This screw closes a wire clamp inside an insulating housing and must never fall out. Its tip turns against a fixed copper tail, which is the datum. A clamp nut, M5 x 0.8 and 3 mm thick, travels along it from 0 to 7.2 mm before the tail. The housing has a ledge 16.2 mm before the tail, with a 6.6 mm hole through it for the screwdriver; behind the ledge the room is 8 mm across. Installers use either a cross or a flat driver, at up to 2.5 N m, which puts about 2,500 N of thrust on the tip. The air is dry, indoors. The product line takes 600,000 screws a year.

The number and the plain round shape suit cold heading and thread rolling in 23MnB4, then hardening to 28 HRC and zinc plating. At 2.5 N m the M5 core, 4.02 mm across, sees 16T/πd³ = 196 MPa in torsion, well within that steel.

The shank is 13 mm long. The nut's front face ends up 10.2 mm from the tip, so it never reaches the head. The head adds 3 mm, which makes 16 mm in a 16.2 mm space, and the screw can neither drop back nor lose its place. At 7.6 mm across, the head cannot pass the 6.6 mm hole.

The head has a cross recess 5 mm wide and 2 mm deep, and a slot 1 mm wide and 1.2 mm deep, so both drivers fit. A conical dish, 1.6 mm deep, guides the driver to the middle. The tip is flat, to bear on the copper without cutting it.

The model, in OpenSCAD:

```openscad
// Terminal screw. Z = 0 is the head's underside, and the head points up;
// the tip, which meets the copper tail, is at z = -SHANK.

$fn = 96;

THREAD = 5;
SHANK = 13;
HEAD = 7.6;
HEAD_HIGH = 3;
HEAD_ROUND = 0.8;
EDGE_ROUND = 0.2;
CROSS = 5;
CROSS_DEEP = 2;
DRIVE = 1;
DRIVE_DEEP = 1.2;
DISH = 4.2;
DISH_DEEP = 1.6;

function polar(radius, angle) = [radius * cos(angle), radius * sin(angle)];

// A quarter circle about a centre, counterclockwise from the start angle.
function quarter(centre, radius, start) =
    [for (i = [0 : 18]) centre + polar(radius, start + 5 * i)];

module cross_recess() {
    arm = [[CROSS / 2, -DRIVE / 2], [CROSS / 2, DRIVE / 2], [1.1, DRIVE / 2],
           polar(CROSS / 2, 45), [DRIVE / 2, 1.1]];
    polygon([for (t = [[1, 0], [0, 1], [-1, 0], [0, -1]], p = arm)
        [p.x * t[0] - p.y * t[1], p.x * t[1] + p.y * t[0]]]);
}

module body() {
    rotate_extrude()
        polygon(concat(
            [[0, -SHANK], [THREAD / 2, -SHANK], [THREAD / 2, 0]],
            quarter([HEAD / 2 - EDGE_ROUND, EDGE_ROUND], EDGE_ROUND, -90),
            quarter([HEAD / 2 - HEAD_ROUND, HEAD_HIGH - HEAD_ROUND], HEAD_ROUND, 0),
            [[DISH / 2, HEAD_HIGH], [0, HEAD_HIGH - DISH_DEEP]]
        ));
}

difference() {
    body();
    translate([0, 0, HEAD_HIGH]) {
        linear_extrude(2 * CROSS_DEEP, center = true)
            cross_recess();
        cube([HEAD + 1, DRIVE, 2 * DRIVE_DEEP], center = true);
    }
}
```
